Hollow shaft for the motor in a robot's wrist joint. It takes the rotor's torque to the reducer and also carries brake hub and encoder ring. There are three in each robot, 150 a year.

Heights are from the reducer's input face. That face has a 28 mm round collar to centre on, and six M2.5 threads on 22. The rotor has a 29 mm bore, is 12 long, starts at -1 and is bonded on. The rear bearing, 15 x 24 x 5, starts at 14, as does its fixed carrier. The brake hub, from 21.5 to 30.5, has a 14.56 bore with a flat 6.63 from the axis. The encoder ring has a 13.02 bore, is 3 long and must stand square at 31.5. A tube 10 across turns slowly inside.

Speed is 3,030 rpm and torque up to 0.5 N m either way. The joint is sealed and dry.

Everything here must run true to one axis, so the part is turned from C45, and the rotor's seat and the bearing journal are ground. 0.5 N m is little: even the 14.5 mm tail with its 11 mm bore sees only a few MPa.

The bore of 11 mm clears the inner tube by 0.5 mm a side. At the reducer end a recess of 28.04 mm, 3 mm deep, centres on the collar, and six 2.9 mm holes take M2.5 screws. The rotor sits on 28.94 mm against a small flange, which only a 0.45 mm wall holds, so it is slid on without force.

From there a 17 mm neck, 3 mm long, keeps the bearing off the screw heads, which are 2.5 mm high. The journal is 15.01 mm for a light press. Behind it the tail has one flat to drive the brake hub, and a turned shoulder at 31.5 mm sets the encoder ring's height and squareness.

The part in CadQuery (millimetres):

```python
"""Small motor shaft. The reducer's input face lies at z = -0.5, so each z here is 0.5 less than the height from that face."""

import cadquery as cq

CLEAR = {2.5: 2.9, 3: 3.4, 4: 4.5, 5: 5.5, 6: 6.6, 8: 9}
FIT = 0.04  # play of a pilot, off the shaft
BOND = 0.06  # play of a bonded seat

# reducer
seat = -33
in_d, in_z, in_pcd = 28, 32.5, 22
# motor
stack, stack_z, rotor = 8, 0.5, 29
shaft_bore, collar, tail, ring_seat, flat = 11, 17, 14.5, 13, 6.6
bearing, step, carrier, small_m = (15, 24, 5), 15, 5, 2.5
brake_t = 12

PILOT = 1.5
SHAFT_SCREWS = 6
RING_HUB, RING_WEB = 2, 1  # the motor ring's hub and web
PRESS = 0.01

in_face = seat + in_z
hub_top = stack_z + stack + 2
bearing_z, brake_z = step - PILOT, step + carrier
ring_z = brake_z + brake_t + 1
shaft_shoulder = ring_z - RING_HUB  # the motor encoder ring stands on this

low, rear = in_face - 3, bearing_z + bearing[2] + 1
shoulder, end = max(stack_z - 2, low + 2), ring_z + RING_WEB
pilot_r, rim_r = (in_d + FIT) / 2, (rotor + 4) / 2
rotor_r, journal_r = (rotor - BOND) / 2, (bearing[0] + PRESS) / 2

# half section about z, with its chamfers
profile = [
    (pilot_r, low + 0.3), (pilot_r + 0.3, low),
    (rim_r - 0.3, low), (rim_r, low + 0.3),
    (rim_r, shoulder), (rotor_r, shoulder),
    (rotor_r, hub_top - 0.5), (rotor_r - 0.5, hub_top),
    (collar / 2, hub_top), (collar / 2, bearing_z),
    (journal_r, bearing_z), (journal_r, rear),
    (tail / 2, rear + 1), (tail / 2, shaft_shoulder),
    (ring_seat / 2, shaft_shoulder),
    (ring_seat / 2, end - 0.2), (ring_seat / 2 - 0.2, end),
    (shaft_bore / 2, end), (shaft_bore / 2, in_face),
    (pilot_r, in_face),
]
shaft = cq.Workplane("XZ").polyline(profile).close().revolve(360, (0, 0, 0), (0, 1, 0))

screw_holes = (
    cq.Workplane("XY", origin=(0, 0, in_face))
    .polarArray(in_pcd / 2, 30, 360, SHAFT_SCREWS)
    .circle(CLEAR[small_m] / 2)
    .extrude(hub_top - in_face)
)

# the flat that drives the brake's hub
brake_flat = (
    cq.Workplane("XY")
    .box(5, tail, 40, centered=(False, True, False))
    .translate((flat, 0, brake_z + 1))
)

result = shaft.cut(screw_holes).cut(brake_flat)
```
